Two ends of an open toothed belt have to be held on a sliding carriage.

- Belt: HTD 5M, pitch 5 mm, 15 or 20 mm wide, teeth down, back 1.7 mm thick.
- Datum: the carriage's flat seat, z = 0. The belt's face between its teeth must run at z = 5.
- Seat: 50 mm long on the shorter carriage, between walls 56 mm apart.
- Threads in the seat: four M4, 24 mm apart along the belt and 35 mm across.
- A fixed cover strip passes over at z = 12.6; nothing may touch it.
- Pull: up to 165 N from the motor, on top of the belt's tension.
- Both ends meet at the middle, and a fitter must be able to release them with a hex key.
- Two axes of each machine need this; 120 machines a year.

The belt needs teeth beneath it and pressure on its back. One piece can do both: grooved on one face, flat on the other. The lower one takes the belt's teeth in its grooves, and the upper one presses with its flat side. That leaves one part to make and stock.

It is milled from 6061-T6, 44 × 48 × 5 mm. The thickness sets the belt at z = 5. Two clamps and the 1.7 mm back make 11.7 mm, which leaves 0.9 mm under the cover. Screw heads therefore have to be sunk, and the four 4.5 mm holes have 9 mm countersinks.

Eight grooves at 5 mm pitch give each belt end four teeth, so the motor's 165 N puts about 41 N on each. The grooves are 3.2 mm wide, 2.2 mm deep and 24 mm long with round ends, as the cutter leaves them. Their straight part of 20.8 mm accepts the 20 mm belt.

The part in build123d (millimetres):

```python
"""Belt clamp."""

import math
from build123d import *

def both(offset, middle=0):
    return (middle - offset, middle + offset)


def grid(first, second):
    return [(a, b) for a in first for b in second]


def row(count, pitch, middle=0):
    return [middle + (k - (count - 1) / 2) * pitch for k in range(count)]


G18, G14, G12, G34 = 9.73, 13.16, 20.96, 26.44  # ISO 228 pipe threads G1/8, G1/4, G1/2 and G3/4
PITCH = {3: 0.5, 4: 0.7, 5: 0.8, 6: 1, 8: 1.25, 10: 1.5, 16: 2, G18: 0.907, G14: 1.337, G12: 1.814, G34: 1.814}
CLEAR = {3: 3.4, 4: 4.5, 5: 5.5, 6: 6.6, 8: 8.5}
LEAD_IN = 0.4
BELT_PITCH = 5
GROOVE_W = 3.2
GROOVE_DEPTH = 2.2
CLAMP_TEETH = row(8, BELT_PITCH)
CLAMP_T, CLAMP_HOLES = 5, grid(both(12), both(17.5))
WAYS = {"+x": (1, 0, 0), "-x": (-1, 0, 0), "+y": (0, 1, 0), "-y": (0, -1, 0), "+z": (0, 0, 1), "-z": (0, 0, -1)}
CUT = Mode.SUBTRACT


def frame(origin, x="+x", z="+z"):
    return Location(Plane(origin, x_dir=WAYS[x], z_dir=WAYS[z]))


def spots(face, at, points):
    """Places on the face that looks that way, z outward; points give the other two coordinates in x, y, z order."""
    k = "xyz".index(face[1])
    return [frame((*p[:k], at, *p[k:]), "+y" if k == 0 else "+x", face) for p in points]


def block(xs, ys, zs, mode=Mode.ADD, r=0, on=Plane.XY):
    """A rectangle with corner radius r, extruded between two heights."""
    width, height = abs(xs[1] - xs[0]), abs(ys[1] - ys[0])
    with BuildSketch(on.offset(zs[0])) as outline:
        with Locations((sum(xs) / 2, sum(ys) / 2)):
            RectangleRounded(width, height, r) if r else Rectangle(width, height)
    extrude(outline.sketch, amount=zs[1] - zs[0], dir=on.z_dir, mode=mode)


def pad(size, zs, at=(0, 0), mode=Mode.ADD, r=0, on=Plane.XY):
    block(both(size[0] / 2, at[0]), both(size[1] / 2, at[1]), zs, mode, r, on)


def revolved(points, mode=Mode.ADD):
    """A half section of (radius, z), revolved about z."""
    points = [p for p, before in zip(points, [points[-1], *points]) if math.dist(p, before) > 1e-6]
    with BuildSketch(Plane.XZ) as half:
        Polygon(*points, align=None)
    return revolve(half.sketch, Axis.Z, mode=mode)


def hole(face, at, points, d, depth, kind="drill", pitch=None):
    """Holes into a face: drill, tap (with its deeper core hole), seat (H7, with a lead-in), bore (H7, led in by a drill's cone), recess (flat floor) or sink (90 degrees)."""
    r = d / 2
    if kind == "tap":
        pitch = pitch or PITCH[d]
        wall = [(r, 0), (r, -depth), (r - pitch / 2, -depth), (r - pitch / 2, -depth - 2 * pitch)]
    elif kind == "seat":
        wall = [(r + LEAD_IN, 0), (r, -LEAD_IN), (r, -depth)]
    elif kind == "bore":
        wall = [(r + 0.5, 0), (r, -0.2), (r, -depth)]
    elif kind == "sink":
        wall = [(r, 0), (r - depth, -depth)]
    else:
        wall = [(r, 0), (r, -depth)]
    cutter = revolved([(0, 0), *wall, (0, wall[-1][1])], Mode.PRIVATE)
    with Locations(*spots(face, at, points)):
        add(cutter, mode=CUT)


with BuildPart() as p:
    pad((44, 48), (0, CLAMP_T), r=2)
    with BuildSketch(Plane.XY.offset(CLAMP_T)):
        with Locations(*grid(CLAMP_TEETH, [0])):
            SlotOverall(24, GROOVE_W, rotation=90)
    extrude(amount=-GROOVE_DEPTH, mode=CUT)
    hole("+z", CLAMP_T, CLAMP_HOLES, CLEAR[4], CLAMP_T)
    hole("+z", CLAMP_T, CLAMP_HOLES, 9, 2.5, "sink")

result = p.part
```
